Inside the control box of a storage machine, one carrier holds all the electrical devices, about 5 kg. Coordinates run from its centre, x to the right and y up.

- The box is 752 mm wide between its end plates, which hold the carrier, and 227 mm high inside. The carrier goes in from the front, between two lips that leave an opening 194 mm high.
- The devices are fitted from the front only. The box's back wall can't be reached.
- DIN rail: M4 screws at x = -350 and 106, y = 0.
- Line filter at x = 150 and inverter at x = 236: M4 screws at y = ±63.
- Circuit board: M3 spacers at x = 307 and 357, y = ±35.
- One M4 earth screw at x = -345, y = -72.
- M4 screws are 8 mm long. 5 mm is free behind the carrier.
- 60 a year.

Nobody can hold a nut behind this part, so the threads must be in the part itself. That sets the thickness: 4 mm of DC01 gives an M4 thread more than five turns. An 8 mm screw straight into the plate stands out 4 mm at the back, inside the 5 mm that is free.

The plate is 752 mm long, so it meets both end plates and can be welded to them. It is 190 mm high, so it passes the 194 mm opening with 2 mm to spare above and below. The filter and inverter screws at ±63 mm sit well inside that, and 18 mm stays open above and below.

It needs no bends. The laser cuts the outline with 3 mm corners and all eleven holes in one setting, so the device positions agree with each other. Seven holes are then tapped M4 and four M3.

The model, in FreeCAD:

```python
"""Mounting plate."""

import FreeCAD as App
import Part
from FreeCAD import Vector

SCREW_D = 4
BOX = (760, 165, 230)
BOX_END_T = 4
CHASSIS = (BOX[0] - 2 * BOX_END_T, 190, 4)
DIN_RAIL_X = -122
DIN_RAIL_L = 486
FILTER_X = 150
INVERTER_X = 236
BOARD_X = 332
BOARD_HOLES = (50, 70)
EARTH_AT = (-345, -72)
SIDES = (1, -1)


def grid(across, along, x=0.0, y=0.0):
    return [(x + i * across / 2, y + j * along / 2) for i in SIDES for j in SIDES]


def bore(shape, diameter, z0, z1, points=((0, 0),)):
    return shape.cut([Part.makeCylinder(diameter / 2, z1 - z0, Vector(x, y, z0)) for x, y in points])


def about(middle, width):
    return middle - width / 2, middle + width / 2


def slab(w, h, z0, z1, radius, centre=(0, 0)):
    box = Part.makeBox(w, h, z1 - z0, Vector(centre[0] - w / 2, centre[1] - h / 2, z0))
    corners = [e for e in box.Edges if e.BoundBox.ZLength > (z1 - z0) / 2]
    return box.makeFillet(radius, corners)


FILTER = (45, 110, 70)
INVERTER = (108, 110, 140)
RAIL_SCREWS = about(DIN_RAIL_X, DIN_RAIL_L - 30)

part = slab(*CHASSIS[:2], -CHASSIS[2], 0, 3)
part = bore(part, SCREW_D, -CHASSIS[2], 0, [EARTH_AT] + [(x, 0) for x in RAIL_SCREWS])
part = bore(part, SCREW_D, -CHASSIS[2], 0, [(x, y) for x, size in ((FILTER_X, FILTER), (INVERTER_X, INVERTER)) for y in about(0, size[1] + 16)])
part = bore(part, 3, -CHASSIS[2], 0, grid(*BOARD_HOLES, BOARD_X))

result = part
Part.show(result)
```
